This tube is the throttle of a chiller's refrigerant circuit. It must pass about 17 kg/h of R404A from 23 bar down to about 4 bar; a 1 mm bore needs roughly 1.3 m for that.

Coordinates in mm: x right, y forward from the cabinet's middle, z up from the bench.

- Inlet: filter-drier, socket at (67.7, -205, 112) opening downward, bore 2.1, 11 deep, wider behind.
- Outlet: bushed coil tail at (35, 70.8), opening downward; a 2.1 bore from z = 332 to 346.
- Neither end may be blocked by brazing alloy.
- A post with its face at x = 78, y = -208 to -168, can hold spare length.
- The 8 mm suction line rises at (92, -135) to z = 280, then runs level to (53, 20). Heat exchange with it is wanted.
- The compressor shakes; its shell stays below x = 47 behind y = -150.
- 1,000 a year.

The duty fixes bore and length, so the design is about where 1.3 m of thin tube goes. It is soft copper, 2 mm outside with a 1 mm bore, which brazes readily and bends on a CNC machine.

Over half the length lies in a flat hank of three and a half turns, 55 × 63 mm, below the drier and beside the post. The turns are 2.6 mm apart, so the 2 mm tube doesn't rub, and the hank ends just short of the post's face, where it can be tied.

From there the tube joins the suction line and follows it up and across, 5.05 mm from axis to axis, close enough to solder. The cold vapour subcools the liquid, and the thicker tube carries the thin one.

All bends have a 15 mm radius, over seven diameters, so the bore stays round. The ends run on past their sockets, by 5.5 mm in the drier and 11 mm in the coil, out of reach of the brazing alloy.

CAD program (CadQuery, mm):

```python
"""Capillary."""

import cadquery as cq

Z = cq.Vector(0, 0, 1)
SHELF_W = 160
POST_T = 2
WIDE_LINE = (8, 0.75)
CAPILLARY = (2, 0.5)
LAP = 11
BRAZE_PLAY = 0.1
SUCTION_R = 16
CAPILLARY_R = 15
DRIER_D = 19
DRIER_CLIP_T = 0.8
POST_X = SHELF_W / 2 - POST_T
DRIER_AT = cq.Vector(POST_X - DRIER_CLIP_T - DRIER_D / 2, -205, 112)
STUB_END_X = 71
SUCTION_AT = (-135, 140)
COIL_X = 53
LAYER_GAP = 18
TAIL_Z = 335
INNER_X = COIL_X - LAYER_GAP
COIL_OUT = (COIL_X, 20)
SOCKET_X = STUB_END_X - LAP
RISER_X = 92
SUCTION_Z = 280
SUCTION_ROUTE = [cq.Vector(*p) for p in [
    (SOCKET_X, *SUCTION_AT), (RISER_X, *SUCTION_AT), (RISER_X, SUCTION_AT[0], SUCTION_Z),
    (*COIL_OUT, SUCTION_Z), (*COIL_OUT, TAIL_Z + LAP)]]
HANK, HANK_PITCH, HANK_BENDS = [(DRIER_AT.y, 45), (-150, 45), (-150, 108), (DRIER_AT.y, 108)], 2.6, 14
HANK_ROUTE = [cq.Vector(DRIER_AT.x + (k + 1) // 2 * HANK_PITCH / 2, *HANK[k % 4]) for k in range(HANK_BENDS)]
SUCTION_RUN = (SUCTION_ROUTE[3] - SUCTION_ROUTE[2]).normalized()
BESIDE = Z.cross(SUCTION_RUN) * ((WIDE_LINE[0] + CAPILLARY[0] + BRAZE_PLAY) / 2)
COIL_IN = (INNER_X, COIL_OUT[1] + BESIDE.y - (LAYER_GAP + BESIDE.x) * SUCTION_RUN.y / SUCTION_RUN.x)
CAPILLARY_ROUTE = [DRIER_AT + Z * (1.5 * LAP), *HANK_ROUTE, cq.Vector(HANK_ROUTE[-1].x, HANK[1][0], SUCTION_AT[1] - LAP),
                   BESIDE + SUCTION_ROUTE[1] + Z * SUCTION_R, BESIDE + SUCTION_ROUTE[2],
                   cq.Vector(*COIL_IN, SUCTION_Z), cq.Vector(*COIL_IN, TAIL_Z + 2 * LAP)]


def piped(route, r, d, wall):
    """A tube along a route, with the route's start as the origin."""
    points = [p - route[0] for p in route]
    path = cq.Wire.makePolygon(points).fillet(r)
    return (
        cq.Workplane(cq.Plane(origin=points[0], normal=points[1] - points[0]))
        .circle(d / 2)
        .circle(d / 2 - wall)
        .sweep(path, transition="transformed")
    )


result = piped(CAPILLARY_ROUTE, CAPILLARY_R, *CAPILLARY)
```
